Eighteen hydraulic cylinders a year, six for each machine, need their closed end.
- One face meets a tube, 280 mm bore and 360 mm outside. The other meets an eye plate, 80 mm thick and 280 mm wide, standing across the middle. Both are welded on.
- Oil works at 32 MPa, 35 at most, and pushes against this end while the eye holds it. When the cylinder pulls, oil at up to the same pressure round its 160 mm rod hauls on this end through the tube.
- Oil enters from the side, through a bought weld-on port boss with a spigot 31.6 mm in diameter and 10 mm long, in line with the eye plate's width. Flow is up to about 300 L/min.
- The piston comes right up to the inner face. Its back has a recess 104 mm across in the middle.
- Nothing may stand out beyond the tube except the boss.

At 35 MPa the oil pushes on 61,600 mm² with 2.16 MN, and the eye plate takes it along a strip only 80 mm wide. Each half of the disc is bent over that strip: 1.08 MN × about 39 mm = 42 kN m. A disc 360 mm in diameter and 100 mm thick, less 3 mm for the recess in its inner face, has 565,000 mm³ there, so it sees about 75 MPa. Pulling is harder on it: 35 MPa on the 41,500 mm² round the rod makes 1.45 MN, which comes in through the tube's wall, farther out. Then 0.73 MN × about 82 mm = 60 kN m, or about 106 MPa, still under half the yield of S355 this thick. I saw it from S355 round bar, which welds readily to tube and eye.

The thickness also lets the oil in from the side. A 32 mm hole runs 90 mm in from the rim and takes the boss's spigot. A 25 mm hole from the inner face, 100 mm off centre and 50 mm deep, meets it. It opens inside the 280 mm bore, and carries 300 L/min at about 10 m/s, which costs only about 0.1 MPa in so short a passage.

Fed this way, no port in the tube wall at this end has to stay clear of the piston and its seal. A piston that rests on the base covers the hole, though, and at 32 MPa the hole alone would start it with only 16 kN of the full 1.97 MN. To end the stroke a few millimetres short in service is not enough, for a load that sinks while the pumps are off still sets the piston down there. So the middle of the inner face has a turned recess, 240 mm across and 3 mm deep: the oil in it starts the piston with 1.45 MN, and gets behind the rest as soon as it lifts.

The model, in CadQuery:

```python
"""Cylinder base."""

import cadquery as cq

BOSS_HOLE = 32
TUBE_D = 360
BASE_T = 100


def pointed(d, depth):
    """A blind hole that ends in the drill's point."""
    return (
        cq.Workplane("XY")
        .polyline(
            [
                (0, TUBE_D / 2),
                (d / 2, TUBE_D / 2),
                (d / 2, TUBE_D / 2 - depth),
                (0, TUBE_D / 2 - depth - 0.3 * d),
            ]
        )
        .close()
        .revolve(360, (0, 0, 0), (0, 1, 0))
    )


result = (
    cq.Workplane("XY")
    .cylinder(BASE_T, TUBE_D / 2)
    .cut(pointed(BOSS_HOLE, 90))
    .faces(">Z")
    .workplane(origin=(0, 100, 0))
    .hole(25, BASE_T / 2)
    .faces(">Z")
    .workplane(origin=(0, 0, 0))
    .hole(240, 3)  # a recess that lets the oil under a resting piston
)
```
